An aileron on a small survey aircraft has to swing from the underside of the wing's upper skin, with no air leaking through the gap. Datum: the hinge line, at the inner end of the aileron.

- The aileron is 486 mm long. Its skin starts 0.6 mm behind the line, and the fixed skin ends 0.6 mm ahead of it.
- Under the fixed skin, a spar leaves 10.5 mm free ahead of the line. Under the aileron's skin, a pan starts 6 mm behind it.
- Travel is 22 degrees up and 28 degrees down, many times a minute in flight.
- Load up to about 45 N across the hinge, from air and pushrod together.
- Both skins are ASA plastic. Dry, sunny conditions.
- 240 a year, two per aircraft.

A row of pin hinges would leave the gap open between them, and thinning the ASA skin into a flexing web would crack it. A continuous strip of aramid cloth bends and carries the load in one piece, and it seals once its weave is filled along the gap.

The strip is 484 mm long, 1 mm short of the aileron at each end, and 15 mm wide. It reaches 9.5 mm ahead of the hinge line and 5.5 mm behind, clear of spar and pan. That leaves 8.9 mm of bond on the wing and 4.9 mm on the aileron. On the narrower side, 45 N over 484 x 4.9 mm is 0.02 MPa.

The cloth is 0.5 mm thick and stays free of resin along the 1.2 mm gap. Epoxy there would make it stiff, and it would break at the fold. Left bare, though, that line would miss two needs: sunlight weakens aramid, and air seeps through the weave. So once the epoxy is cured and the wing painted, black silicone is worked into the cloth from above, 1.2 mm wide and about 0.3 mm thick over the full 484 mm; it bends with the cloth. A plain rectangle, it is cut with a die and fits either wing.

The model, in OpenSCAD:

```openscad
// Aileron hinge, as on the left wing. The origin is 204 mm outboard of the aileron's inner end and 0.25 mm under the hinge line, at half the cloth's thickness; x runs outboard, y aft, z up.

$fn = 96;

PAN_FRONT = 6;
STRIP_T = 0.5;
STRIP_FRONT = 9.5;

// the aileron's ends along the hinge line
x0 = -204.007;
x1 = 282.013;

// aramid cloth; black silicone fills its weave along the gap after painting
translate([x0 + 1, -STRIP_FRONT, -STRIP_T / 2])
    cube([x1 - x0 - 2, STRIP_FRONT + PAN_FRONT - 0.5, STRIP_T]);
```
